The front end of a cart's side skirt needs a fixing point beside the cart's front plate.

- The front plate is mild steel, 10 mm thick, with a vertical side edge. Measure outward from that edge and back from the plate's front face.
- The skirt is 2 mm sheet. Its end lies flush with the plate's front face, so its inner face is 2 mm back.
- That inner face is flat from 1 to 17 mm outward; beyond it the sheet curves away rearward.
- One M4 x 10 button screw holds the skirt, 8 mm outward from the edge.
- Nothing may stand behind the plate's rear face.
- The skirt comes off for service, so the thread is used often. It takes knocks but no steady load.
- 240 a year.

The job is a durable M4 thread beside a steel edge, set back by the sheet's thickness. A small block of S235 welds straight to the plate. Its outline is laser-cut from 8 mm plate; the hole, too small for the laser in that thickness, is drilled 3.3 mm and tapped.

The thickness follows from the gap: 10 mm of front plate less 2 mm of skirt leaves 8 mm, so the back is flush. It also gives the M4 x 10 screw 8 mm of thread after the sheet, twice its diameter, which stands repeated use.

The tab is 16 mm wide. It starts at the plate's edge and stops 1 mm before the skirt begins to curve, so the sheet lies flat on it. The hole is in the middle, 8 mm from the edge, with 6 mm of metal on each side. A height of 24 mm leaves 10 mm of metal between the hole and each end, where the tab is welded. No bead can run along the height: in front the skirt's end comes within 1 mm of the plate's edge, and behind it would stand out from the plate's rear face. So a 4 mm fillet goes across the top end and another across the bottom, each 8 mm long and kept within the tab's thickness. A knock from the front acts at the screw, 8 mm out from the plate's edge, and bends these beads. Their 2.8 mm throats have a modulus of 2 x 2.8 x 8² / 6 = 60 mm³, which at 140 MPa bears 60 x 140 / 8 = 1,050 N, about the weight of a heavy man. Each bead must be full from front to back, since a crater at either end takes much of that.

The part in build123d (millimetres):

```python
"""Skirt tab.

The origin is the middle of the face that the skirt lies on: 8 outward from the front plate's side edge and 2 back from its front face.
x runs outward, y up and z rearward.
"""

import math
from build123d import *

Z = Vector(0, 0, 1)
UP = (Align.CENTER, Align.CENTER, Align.MIN)
SKIRT_TAB = (16, 24, 8)


def outline(points):
    """A face within corners (x, y) or (x, y, corner radius)."""
    spots = [Vector(p[0], p[1]) for p in points]
    if sum(a.cross(b).Z for a, b in zip(spots, spots[1:] + spots[:1])) < 0:
        return outline(points[::-1])
    turns = []
    for k, spot in enumerate(spots):
        radius = points[k][2] if len(points[k]) > 2 else 0
        back, on = (spots[k - 1] - spot).normalized(), (spots[(k + 1) % len(spots)] - spot).normalized()
        half = math.radians(back.get_angle(on)) / 2
        leg = radius / math.tan(half)
        turns.append((spot + back * leg, spot + (back + on).normalized() * (radius / math.sin(half) - radius), spot + on * leg) if radius else (spot,))
    edges = []
    for turn, following in zip(turns, turns[1:] + turns[:1]):
        if len(turn) == 3:
            edges.append(Edge.make_three_point_arc(*turn))
        if (following[0] - turn[-1]).length > 1e-5:
            edges.append(Edge.make_line(turn[-1], following[0]))
    return Face(Wire(edges))


def oblong(x0, x1, y0, y1, radius=0):
    return outline([(x0, y0, radius), (x1, y0, radius), (x1, y1, radius), (x0, y1, radius)])


def boss(points, out, diameter, height, mode=Mode.ADD):
    with Locations(*[Plane(p, z_dir=out) for p in points]):
        Cylinder(diameter / 2, height, align=UP, mode=mode)


def bore(points, out, diameter, depth):
    """Holes that start at `points` on a face that looks along `out`."""
    boss(points, -out, diameter, depth, Mode.SUBTRACT)


def slab(face, z0, z1, plane=Plane.XY, mode=Mode.ADD, taper=0):
    """Extrudes a sketch from z0 to z1 along the normal of `plane`."""
    extrude(plane.offset(z0) * face, amount=abs(z1 - z0), dir=plane.z_dir * math.copysign(1, z1 - z0), taper=taper, mode=mode)


wide, high, thick = SKIRT_TAB
with BuildPart() as tab:
    slab(oblong(-wide / 2, wide / 2, -high / 2, high / 2), 0, thick)
    bore([(0, 0, thick)], Z, 4, thick)

result = tab.part
```
